- Picks up forged crankshaft blanks by the nose, without power, and holds them while they are carried.
- Datum: middle of the part's top edge, on the face that lies on the hook.
- Hook: an end face 12 mm wide and 38 high, leaning 7° from plumb with its foot toward the blank, so that a blank may sag about 9° from square to the part. Two M6 threads, 11.6 deep, at 8 and 22.5 mm below the top.
- Nose: 36.5 mm, arriving from the hook's side, axis 112 mm below the top. The robot may miss by 2 mm.
- Blank 26 kg, centre of mass 212 mm from the nose: 54 N m.
- On the far face: a sensor, 12 x 30 x 6, range 3 mm, centre 76 mm below the top, two M3 screws 18 apart.
- 2,000 a year, each used all day on scaly steel.

The blank's own tilt can hold it, if the bore lets it tilt just far enough. A 38 mm bore in a 10 mm plate, with a mouth flared by 3 mm, leaves a land of 7. The nose jams there at about 9°, within 2° of the hook's lean of 7°. The mouth, 44 mm wide, catches a nose that is 2 mm off.

Jamming is hard on the edges. At 9° the two contacts lie 7 cos 9° + 38 sin 9° = 12.9 mm apart along the nose, so each bears 54 N m / 12.9 mm = 4.2 kN, on every lift. Hence wear steel of 450 HB, laser cut, with the mouth milled.

The plate is 60 mm wide, 11 mm each side of the bore, and narrows to 30 at the top. At the lower screw about 29 mm of width is left beside the countersink, and the stress is 54 N m / 477 mm³ = 113 MPa. Countersunk screws keep the face flat. The sensor's end stands 2 mm above the bore's edge, within its range of the jammed nose.

CAD program (build123d, mm):

```python
"""Eye plate."""

from functools import cache
from build123d import *

CLEARANCE = {2.5: 2.9, 3: 3.4, 4: 4.5, 5: 5.5, 6: 6.6, 8: 9}
ON_FLOOR = (Align.CENTER, Align.CENTER, Align.MIN)
EYE_T = 10
EYE_W = 60
EYE_NECK = 30
EYE_D = 38
EYE_DROP = 112
EYE_MOUTH = 3
COUNTERSINK_D = 13.44
SENSOR_AT = (0, -76)
SENSOR_BOLT_SPAN = 18


def outline(*corners, plane=Plane.XZ):
    """A polygon, by default a half section for a revolve. A third number breaks that corner: a chamfer, or if negative a radius."""
    with BuildSketch(plane) as sketch:
        Polygon(*[corner[:2] for corner in corners], align=None)
        for u, v, size in (corner for corner in corners if len(corner) == 3):
            vertex = sketch.vertices().sort_by_distance((u, v, 0))[0]
            if size > 0:
                chamfer(vertex, size)
            else:
                fillet(vertex, -size)
    return sketch.sketch


EYE_BOLTS = [Pos(0, -8), Pos(0, -22.5)]
SENSOR_BOLTS = [Pos(SENSOR_AT) * Pos(0, side * SENSOR_BOLT_SPAN / 2) for side in (-1, 1)]


@cache
def make_eye_plate():
    """Its flared mouth finds the 36.5 mm nose of a crankshaft blank, which tilts and jams in the land behind."""
    half, neck = EYE_W / 2, EYE_NECK / 2
    with BuildPart() as plate:
        with BuildSketch():
            add(outline((-neck, 0, -5), (-half, -EYE_DROP / 2, -60), (-half, -EYE_DROP), (half, -EYE_DROP), (half, -EYE_DROP / 2, -60), (neck, 0, -5), plane=Plane.XY))
            with Locations((0, -EYE_DROP)):
                Circle(half)
                Circle(EYE_D / 2, mode=Mode.SUBTRACT)
        extrude(amount=EYE_T)
        with Locations((0, -EYE_DROP)):
            Cone(EYE_D / 2 + EYE_MOUTH, EYE_D / 2, EYE_MOUTH, align=ON_FLOOR, mode=Mode.SUBTRACT)
        with Locations((0, 0, EYE_T)), Locations(*EYE_BOLTS):
            CounterSinkHole(CLEARANCE[6] / 2, COUNTERSINK_D / 2, counter_sink_angle=90)
        with Locations(*SENSOR_BOLTS):
            Hole(1.5)
    return plate.part


result = make_eye_plate()
```
